One cable joins a drive frame to the cart above, which turns ±100° against it. This part guides the cable's slack as it rolls to and fro on the frame's flat top.

Datum: swivel axis at the frame's top; x rearward, z up.
- Cable Ø8.5, bent no tighter than 26 mm radius. It winds on a Ø74 steel collar at the datum.
- The collar's underside is at z = 2, and it tilts ±3° against the frame.
- The cable's other end is held at (−112, −4.5) by a clamp, 30 × 10 mm, which stands in this part and leads the cable in toward −y.
- The frame has M4 threads at (−123, −15), (−15, −68), (−122, −4.5) and (−102, −4.5).
- A thin flat lid covers the loop of slack. Round the collar the top stays open, and the cable rises there to a clip that turns with the cart. This clip hangs down to z = 20.5, and almost 4 mm lower when the frame tilts, so the space is free up to z = 16.
- 300 a year, indoors.

The cable slides along the walls every time the cart steers, so I want a slippery plastic. Acetal plate is milled in one set-up, and 300 a year doesn't call for a mould.

The room is two circles run together. One of 60 mm radius surrounds the collar and leaves 23 mm for the wound cable. The other, of 51 mm radius, holds the U. A U at the 26 mm limit is 60.5 mm wide over the cable, so it has about 41 mm in which to roll.

A 1.5 mm floor under an 11 mm height leaves 9.5 mm, 1 mm more than the cable, so it can't climb over itself.

Round the axis the floor has an Ø80 hole. The collar's rim dips almost 2 mm when the frame tilts, and would otherwise strike the floor. The walls are 3 mm thick, with a wider foot. Solid corners outside the circles take the two lid screws, and a gap in the wall takes the clamp.

The part in FreeCAD (millimetres):

```python
"""Loop pan."""

import math
import FreeCAD as App
import Part
from FreeCAD import Vector

CLEAR = {3: 3.4, 4: 4.5, 5: 5.5, 6: 6.6, 8: 9, 10: 10.5}  # ISO 273 clearance holes
TRUNK = 8.5
PAN_NOSE, PAN_NOSE_R, PAN_RING_R = (-79, -52), 51, 60  # the room inside
PAN_H, PAN_FLOOR, PAN_WALL, PAN_FOOT, PAN_FOOT_H, PAN_HOLE = 11, 1.5, 3, 2, 5, 80
PAN_SCREWS = [(-123, -15), (-15, -68)]
CLAMP_X = -112
CLAMP_Y = -4.5
CLAMP_L = 30
CLAMP_W = 10
CLAMP_SCREWS = 20


def polar(r, degrees, about=(0, 0)):
    return about[0] + r * math.cos(math.radians(degrees)), about[1] + r * math.sin(math.radians(degrees))


def heading(a, b):
    """The direction from a to b, in degrees."""
    return math.degrees(math.atan2(b[1] - a[1], b[0] - a[0]))


def lines(*points):
    """Straight edges from point to point."""
    return Part.makePolygon([Vector(x, y, 0) for x, y in points]).Edges


def arc(about, start, end):
    """The arc clockwise round about, from start to end."""
    a, b = heading(about, start), heading(about, end)
    middle = polar(math.dist(about, start), a - ((a - b) % 360) / 2, about)
    return Part.Arc(*[Vector(x, y, 0) for x, y in (start, middle, end)]).toShape()


def tangents(a, ra, b, rb):
    """Where the line on the left of a to b touches the two circles."""
    way = math.degrees(math.atan2(b[1] - a[1], b[0] - a[0]) + math.acos((ra - rb) / math.dist(a, b)))
    return polar(ra, way, a), polar(rb, way, b)


CLAMP_HOLES = [(CLAMP_X + way * CLAMP_SCREWS / 2, CLAMP_Y) for way in (-1, 1)]


def pan_outline(beyond):
    """The pan's outline, so far beyond its room: round the nose and the ring, and straight behind the clamp."""
    nose_r, ring_r, back = PAN_NOSE_R + beyond, PAN_RING_R + beyond, CLAMP_Y + CLAMP_W / 2
    front, rear = (CLAMP_X - CLAMP_L / 2, back), (CLAMP_X + CLAMP_L / 2, back)
    ring_end, nose_start = tangents((0, 0), ring_r, PAN_NOSE, nose_r)
    nose_end = tangents(PAN_NOSE, nose_r, front, 0)[0]
    ring_start = tangents(rear, 0, (0, 0), ring_r)[1]

    # the rear corner is round, radius 12
    slope = heading(rear, ring_start)
    reach = 12 * math.tan(math.radians(slope / 2))
    bend_start, bend_end = (rear[0] - reach, back), polar(reach, slope, rear)

    return Part.Face(Part.Wire([
        arc((0, 0), ring_start, ring_end),
        *lines(ring_end, nose_start),
        arc(PAN_NOSE, nose_start, nose_end),
        *lines(nose_end, front, bend_start),
        arc((bend_start[0], back + 12), bend_end, bend_start),
        *lines(bend_end, ring_start),
    ]))


def pan_room():
    """The room of the loop, with the gap in the wall where the clamp stands."""
    face, side, air = CLAMP_Y - CLAMP_W / 2 - 0.2, CLAMP_X + CLAMP_L / 2 + 0.2, 20
    mouth, wall_end = (CLAMP_X - TRUNK / 2 - 1, face), (side, CLAMP_Y)
    nose_end = tangents(PAN_NOSE, PAN_NOSE_R, mouth, 0)[0]
    ring_start = tangents(wall_end, 0, (0, 0), PAN_RING_R)[1]

    # the tip of the wall between ring and nose is round, radius 3
    ring_far, nose_far, apart = PAN_RING_R + 3, PAN_NOSE_R + 3, math.dist((0, 0), PAN_NOSE)
    turn = math.degrees(math.acos((ring_far**2 + apart**2 - nose_far**2) / (2 * ring_far * apart)))
    way = heading((0, 0), PAN_NOSE) + turn
    tip, ring_end = polar(ring_far, way), polar(PAN_RING_R, way)
    nose_start = polar(PAN_NOSE_R, heading(PAN_NOSE, tip), PAN_NOSE)

    # the nose's circle cuts off the end of the wall beside the clamp
    corner = (side, PAN_NOSE[1] + math.sqrt(PAN_NOSE_R**2 - (side - PAN_NOSE[0])**2))
    slope = heading(wall_end, ring_start)
    ux, uy = polar(1, slope)
    dx, dy = wall_end[0] - PAN_NOSE[0], wall_end[1] - PAN_NOSE[1]
    along = dx * ux + dy * uy
    crossing = polar(-along + math.sqrt(along**2 + PAN_NOSE_R**2 - dx**2 - dy**2), slope, wall_end)

    return Part.Face(Part.Wire([
        arc((0, 0), ring_start, ring_end),
        arc(tip, nose_start, ring_end),
        arc(PAN_NOSE, nose_start, nose_end),
        *lines(nose_end, mouth, (CLAMP_X - CLAMP_L, face), (CLAMP_X - CLAMP_L, face + air), (side, face + air), corner),
        arc(PAN_NOSE, corner, crossing),
        *lines(crossing, ring_start),
    ]))


pan = pan_outline(PAN_WALL + PAN_FOOT).extrude(Vector(0, 0, PAN_FOOT_H))
pan = pan.fuse(pan_outline(PAN_WALL).extrude(Vector(0, 0, PAN_H))).removeSplitter()
pan = pan.cut(pan_room().translated(Vector(0, 0, PAN_FLOOR)).extrude(Vector(0, 0, PAN_H)))
pan = pan.cut(Part.makeCylinder(PAN_HOLE / 2, PAN_H + 2, Vector(0, 0, -1)))
for x, y in PAN_SCREWS + CLAMP_HOLES:
    pan = pan.cut(Part.makeCylinder(CLEAR[4] / 2, PAN_H + 2, Vector(x, y, -1)))

result = pan.removeSplitter()
Part.show(result)
```
